- The lift of a sewer crawler has a motor in a sealed tunnel and a screw that comes out of it. This part keeps the water out there and holds the screw's bearing in.
- Datum: screw axis on the tunnel's front face, which is 36 × 36 mm with M3 threads at (±14.2, ±14.2).
- The bearing, 28 mm across, lies flush with that face. A retaining ring on the shaft, 18 mm across, stands 1 mm proud and turns.
- The shaft is 12 mm; its seal is 12 × 19 × 5.
- Rubberised bellows, 30 mm across, need a 17 mm collar 2.5 long. Squeezed, they take 10 mm, and the lift's nut comes within 18.9 mm of the face.
- The screw pulls outward with 950 N, at peak 1.4 kN.
- 10 m of water. Yearly need: 150.

Between face and nut there are 8.9 mm for this cap, and its inside needs nearly all of them. A recess of 22 × 1.5 mm clears the turning ring, the 5 mm seal follows in a 19 mm bore, and 1.5 mm of metal closes it. That makes 8 mm.

Outside the recess the flat face bears on the bearing's outer ring and takes the screw's pull. Four M3 screws share 1.4 kN, 350 N each, or about 70 MPa in the thread. Their heads stand in the corners, clear of the 30 mm bellows.

An O-ring of 1.5 mm cord runs round the bearing on the inner face, inside the screws, so their holes need no seals. The collar for the bellows is part of the cap. The outline is 35.4 mm square, just inside the tunnel's face. It is milled from 6061 plate, inner face first, and anodised.

The model, in FreeCAD:

```python
"""Seal cap. Takes the lift screw's pull"""

import FreeCAD as App
import Part
from FreeCAD import Vector

BOTH = (-1, 1)


def corners(u, v):
    return [(a * u, b * v) for a in BOTH for b in BOTH]


CLEARANCE = {2: 2.4, 2.5: 2.9, 3: 3.4, 4: 4.5, 5: 5.5, 6: 6.6, 8: 9}  # ISO 273
GLAND = {1: (1.3, 0.8), 1.5: (2.1, 1.15), 2: (2.7, 1.5)}  # ISO 3601 groove width and depth, by cord
TUNNEL_X = 18
SCREW_Z = 18
CAP_T = 8
CAP_SCREWS = corners(14.2, 14.2)
CUFF_D = 17
CUFF_L = 2.5


def bore(shape, places, *steps):
    """Stepped holes, (diameter, depth) from the mouth inward."""
    for x, y in places:
        for d, end in steps:
            shape = shape.cut(Part.makeCylinder(d / 2, end, Vector(x, y, 0)))
    return shape


def seal_groove(shape, inside, cord):
    """Face groove for an O-ring."""
    width, depth = GLAND[cord]
    radius = (inside + cord) / 2
    outer = Part.makeCylinder(radius + width / 2, depth)
    inner = Part.makeCylinder(radius - width / 2, depth)
    return shape.cut(outer.cut(inner))


def rounded(x, y, radius, height):
    box = Part.makeBox(x, y, height, Vector(-x / 2, -y / 2, 0))
    upright = [e for e in box.Edges if e.BoundBox.ZLength > height / 2]
    return box.makeFillet(radius, upright)


cap = rounded(2 * TUNNEL_X - 0.6, 2 * SCREW_Z - 0.6, 3, CAP_T)

cuff = Part.makeCylinder(CUFF_D / 2, CAP_T + CUFF_L - 1, Vector(0, 0, 1))
rim = [e for e in cuff.Edges if e.BoundBox.ZMin > CAP_T]
cuff = cuff.makeChamfer(0.3, rim)
cap = cap.fuse(cuff).removeSplitter()

cap = bore(cap, [(0, 0)], (22, 1.5), (19, 6.5), (13, CAP_T + CUFF_L))
cap = seal_groove(cap, 30, 1.5)
cap = bore(cap, CAP_SCREWS, (CLEARANCE[3], CAP_T))

result = cap
Part.show(result)
```
